The rear end of the robot's wrist tube is open, and there are cable plugs just inside. Close it against rain splash, stones and fingers. It must come out again when the wiring is repaired.

The tube is square aluminium, 76.2 mm inside with a 6.35 mm wall. Its top and bottom walls each have two 4.5 mm holes, 24 mm either side of the centre and 6.35 mm in from the end. Nothing may stand out behind the tube, because the forearm's round end swings past about 6 mm away. Inside, the first 19 mm are free. The cable plugs are reached through a hatch in the bottom wall, whose 54 x 52 mm window begins 23 mm in from the end. It carries no load beyond knocks. Weight counts here, at the end of a long arm. One per robot, 100 a year.

The screws come through the top and bottom walls, so the closure needs metal for threads there and little elsewhere. I mill it from 12.7 mm 6061 plate, which puts the holes, 6.35 mm in, at mid-thickness.

It is 75.8 mm square, 0.2 mm clear on each side, with 2 mm corners. Extruded tube varies by more than that, so each lot is measured and the plug milled 0.4 mm smaller than its inside. The model doesn't have that yet: it is still drawn for 76.2 mm, not for a measured lot. It slides in flush and keeps out splash, though not standing water.

It comes out with the wrist on the arm, but only by tilting: straight back it would need 12.7 mm, and the forearm leaves about 6. The forearm's end is round, though, with a radius of 64 mm, and leaves about 18 mm behind the tube's top wall. With the wrist straight and the four screws out, the plug is pushed back from inside, through the hatch, until it touches the forearm. Then its top is tipped back and it is drawn out upward. At 15 degrees there are 13.5 mm between the forearm and the top wall's edge, for 12.7 mm of plug, and its lower edge stays within the free 19 mm.

A plain block would jam on the way: its diagonal is 76.9 mm, in a tube of 76.2. So the inner 5 mm of the top and bottom bars are stepped down by 1 mm. That brings the diagonal to 75.9 mm, and only 1.7 mm of the full height is still in the tube when the tilting begins. The steps nick the mouths of the threads, which have length to spare.

A pocket of 65.8 x 43.8 mm from the inner side leaves a 3 mm floor, enough for stones. It takes out about 75 g of nearly 200. The side walls are 5 mm, and the top and bottom bars 16 mm, to hold M4 threads 11 mm deep. A folded sheet lid would be lighter still, but would need nuts or inserts inside a tube with hardly room for a hand. The pocket's 7 mm corners suit an ordinary cutter.

The model, in CadQuery:

```python
"""Tube plug. z = 0 is its outer face, flush with the tube's end; z points into the tube, and y up."""

import cadquery as cq

HALF = 12.7
QUARTER = 6.35
PILOT = 3
PITCH = {3: 0.5, 4: 0.7, 5: 0.8, 6: 1, 6.35: 0.706, 8: 1.25, 10: 1.5, 12: 1.75, 16: 1.5, 22: 1.5, 32: 1.5}
TUBE = 88.9
STEP = (1, 5)  # height and depth of the steps that let the plug tilt out past the forearm
TUBE_ROOM, GUIDE_PLAY = TUBE - 2 * QUARTER, 0.4  # the tube's inside, and the plug's whole play in it; the plug is milled to this play in each measured lot of tube


def holes(part, d, plane, places, depth):
    tools = cq.Workplane(plane).pushPoints(places).circle(d / 2).extrude(-depth)
    return part.cut(tools)


def tapped(part, m, plane, places, depth):
    """Blind threads, drilled three pitches deeper."""
    part = holes(part, m, plane, places, depth)
    return holes(part, round(m - PITCH[m] + 0.01, 1), plane, places, depth + 3 * PITCH[m])


def block(size, at=(0, 0, 0), radius=0):
    """A box that stands on at, with round upright edges."""
    body = cq.Workplane("XY", origin=at).box(*size, centered=(True, True, False))
    return body.edges("|Z").fillet(radius) if radius else body


side = TUBE_ROOM - GUIDE_PLAY
plug = block((side, side, HALF), radius=2)
for s in (-1, 1):  # along the inner edges, top and bottom
    plug = plug.cut(block((side, *STEP), (0, s * (side - STEP[0]) / 2, HALF - STEP[1])))
plug = plug.cut(block((side - 10, side - 32, HALF), (0, 0, PILOT), 7))
for s in (-1, 1):
    face = cq.Plane(origin=(0, s * side / 2, HALF / 2), xDir=(1, 0, 0), normal=(0, s, 0))
    plug = tapped(plug, 4, face, [(x, 0) for x in (-24, 24)], 11)

result = plug
```
